We need the flat side that closes the left end of a folded sheet cover on a robot's carriage.

Datum is the rear face of the carriage plate; y runs to the rear, z up. The inside of the cover's skin passes through (-94, -98.5), (-94, 283.6), (-50.8, 367), (25.5, 421.5), (210.5, 421.5) and (210.5, 276). Its inside bend radii are 2, 2, 2 and 48.5. Your part fits in there for good.

It lies against the end of the carriage plate, which is 22 thick, from y = -22 to 0, and has M4 threads at y = -16, z = -75, 110 and 235. From that end a striker sticks out through your part: as thick as the plate, 30 high, centred on z = -37, with 9 mm fillets at its root.

Behind the plate, everything below z = 255 stays open for cables. The carriage speeds up at 8 m/s². 60 a year.

The side carries nothing but its share of the cover, so 1.5 mm DC01 sheet is enough. It is cut by laser, welded into the skin and powder coated with it.

Its outer contour follows the inside of the skin. The rear edge runs down at y = -9. That overlaps the carriage plate's end by 13 mm, enough for three 4.5 mm screw holes, and keeps the sheet out of the space behind the plate. Above the cables the side reaches back under the skin's top, with a 25 mm bevel where the two edges meet.

The striker needs a notch. I make it 52 high: 30 for the striker, 9 for each root fillet and 2 to spare above and below. It is cut 3 mm past the plate's front face and is open to the rear edge, so the cover slips on from the left over the striker without taking anything apart.

The model, in build123d:

```python
"""Left cover side."""

import math
from collections import namedtuple
from build123d import *

CLEARANCE = {3: 3.4, 4: 4.5, 5: 5.5, 6: 6.6, 8: 9, 12: 13.5}
SHEET = 1.5  # the green covers and the end caps
CREASE = 3.5  # their outer bend radius
Guide = namedtuple("Guide", "size width height waist screw hole head sink top gap block length steel along across thread deep kg_m grams")
GUIDE_20 = Guide(20, 20, 17.5, 14.6, 5, 6, 9.5, 8.5, 30, 4.6, 44, 77.5, 50.5, 36, 32, 5, 6, 2.21, 300)
FLANGE_TO_RACK_SEAT = 52
COVER_GAP = 3  # between a cover's edge and what passes it
KICK_STOPS = ((1365, 0), (131, -37))  # x and z of the carriage's two end stops; the striker meets the second
CARRIAGE_THICK = FLANGE_TO_RACK_SEAT - GUIDE_20.top
COVER_X = (-181, 134)
COVER = [(-95.5, -98.5), (-95.5, 284), (-52, 368), (25, 423), (212, 423), (212, 276)]
COVER_RADII = [CREASE, CREASE, CREASE, 50]
COVER_SIDE_EDGE = -9
COVER_SCREW_Y = -16
COVER_SCREW_Z = (-75, 110, 235)
UP = Rot(0, 0, 0)
RIGHT = Rot(0, 90, 0)


def on(face, *points):
    return [Pos(*point) * face for point in points]


def moved(frame, places):
    return [frame * place for place in places]


def sunk(places, depth):
    return [place * Pos(0, 0, -depth) for place in places]


RIGHT_COVER_HOLES = on(RIGHT, *[(COVER_X[1], COVER_SCREW_Y, z) for z in COVER_SCREW_Z])
ABOVE = (Align.CENTER, Align.CENTER, Align.MIN)
CUT = Mode.SUBTRACT


def outline(points, radius=0):
    with BuildSketch() as sketch:
        Polygon(*points, align=None)
        if radius:
            fillet(sketch.vertices(), radius)
    return sketch.sketch


def oblong(u0, u1, v0, v1, radius=0):
    return outline([(u0, v0), (u1, v0), (u1, v1), (u0, v1)], radius)


def prism(sketch, axis, start, end, mode=Mode.ADD):
    """Extrudes a sketch along x (drawn in y, z), y (drawn in x, z) or z."""
    plane = {"x": Plane.YZ.offset(start), "y": Plane.XZ.offset(-start), "z": Plane.XY.offset(start)}[axis]
    extrude(plane * sketch, amount=end - start, dir=[float(axis == name) for name in "xyz"], mode=mode)


def disc(diameter, z0, z1, mode=Mode.ADD, places=(UP,)):
    with Locations(*sunk(places, -z0)):
        Cylinder(diameter / 2, z1 - z0, align=ABOVE, mode=mode)


def drilled(places, diameter, depth):
    disc(diameter, -depth, 0, CUT, places)


def inset(line, distance):
    """A bent line, moved toward its hollow side."""
    corners = [Vector(*point) for point in line]
    runs = [(b - a).normalized() for a, b in zip(corners, corners[1:])]
    hand = math.copysign(1, runs[0].cross(runs[1]).Z)
    normals = [Vector(-run.Y, run.X) * hand for run in (runs[0], *runs, runs[-1])]
    return [tuple(corner + (a + b) * (distance / (1 + a.dot(b))))[:2] for corner, a, b in zip(corners, normals, normals[1:])]


def infill(line, radii, *corners):
    """The flat side that fits inside a folded cover, closed through the corners."""
    inner = inset(line, SHEET)
    with BuildSketch() as side:
        with BuildLine():
            FilletPolyline(*inner, radius=[radius - SHEET for radius in radii])
            Polyline(inner[-1], *corners, inner[0])
        make_face()
    return side.sketch


notch_y = -CARRIAGE_THICK - COVER_GAP
notch_z = KICK_STOPS[1][1]
notch_height = 52

with BuildPart() as side:
    prism(infill(COVER, COVER_RADII, (COVER_SIDE_EDGE + 25, COVER[-1][1]), (COVER_SIDE_EDGE, COVER[-1][1] - 25), (COVER_SIDE_EDGE, COVER[0][1])), "x", 0, SHEET)
    prism(oblong(notch_y, 0, notch_z - notch_height / 2, notch_z + notch_height / 2, 3), "x", 0, SHEET, CUT)
    drilled(moved(Pos(SHEET - COVER_X[1], 0), RIGHT_COVER_HOLES), CLEARANCE[4], SHEET)

result = side.part
```
